The exhaust silencer of a diesel generator lies between two cross beams under the roof. One of these parts carries each end. Heights count from the beam's top.

- The silencer's ends are flat steel discs, 352 mm across, with their centre at 160 mm.
- Each beam has two M8 threads, 140 mm apart and 35 mm outside the disc's face. Its flat top runs from 30 mm outside the line of threads to 10 mm inside it.
- An exhaust pipe leaves one disc; its lowest point is at 169 mm.
- The silencer weighs about 60 kg with its blanket, so each end carries 300 N. Road transport adds 1 g lengthwise.
- The silencer is 1,500 mm long and warms from 20 to 350 °C. It must be free to grow.
- Yearly need: 800, two to a set.

Heat decides this part more than weight. The silencer grows by 1,500 x 0.000012 x 330 = 6 mm, and rigid brackets would push the beams apart. So the foot has slots of 16 x 9 mm, which let each end slide 4 mm either way on its M8 screws. That holds only while the screws don't clamp the foot: tightened to the usual 25 N m, each presses with about 15 kN, and at a friction of 0.15 the two would hold the end with 2 x 15 kN x 0.15 = 4.5 kN. One end must be held like that: in transport 1 g pushes the silencer lengthwise with 600 N, and its weight alone holds only 600 N x 0.15 = 90 N. So the silencer is pushed toward one end until the slots stop it, and the screws there are tightened. The other end can then slide 8 mm outward, and needs 6 mm. At that end each screw is run down to the foot, backed off a quarter turn, which leaves 0.3 mm, and locked with a nut under the beam. Through 5 mm of foot and 8 mm of beam that takes screws M8 x 25.

The rest is an angle of 5 mm mild steel, laser-cut and folded once. Its upright lies flat on the disc for welding. It is 190 mm wide and 120 mm high, which ends it 49 mm below the exhaust pipe. The screws stand 30 mm from the upright, which leaves room for a socket on their heads.

The weight acts 35 mm from the screws: 300 N x 35 mm is 10.5 N m. Across the 172 mm left beside the slots that gives about 15 N/mm². Heat-resistant paint covers it after welding.

The model, in CadQuery:

```python
"""Silencer bracket. Its slots let the shell grow by 6 when hot."""

import cadquery as cq

SIDES = (-1, 1)
BEAM_OUT = 35
FOOT_T = 5
FOOT_HALF = 95
FOOT_H = 120
FOOT_BOLT_Y = 70
FOOT_SLOT_L = 16
CLEAR = 9

foot = (
    cq.Workplane("XZ", origin=(0, FOOT_HALF, 0))
    .polyline([
        (-20, 0),
        (BEAM_OUT, 0),
        (BEAM_OUT, FOOT_H),
        (BEAM_OUT - FOOT_T, FOOT_H),
        (BEAM_OUT - FOOT_T, FOOT_T),
        (-20, FOOT_T),
    ])
    .close()
    .extrude(2 * FOOT_HALF)
)

# The bend: inside radius FOOT_T, outside radius 2 * FOOT_T
foot = (
    foot.edges("|Y")
    .edges(cq.selectors.NearestToPointSelector((BEAM_OUT - FOOT_T, 0, FOOT_T)))
    .fillet(FOOT_T)
)
foot = (
    foot.edges("|Y")
    .edges(cq.selectors.NearestToPointSelector((BEAM_OUT, 0, 0)))
    .fillet(2 * FOOT_T)
)

slots = (
    cq.Workplane("XY")
    .pushPoints([(0, s * FOOT_BOLT_Y) for s in SIDES])
    .slot2D(FOOT_SLOT_L, CLEAR)
    .extrude(FOOT_T)
)

result = foot.cut(slots)
```
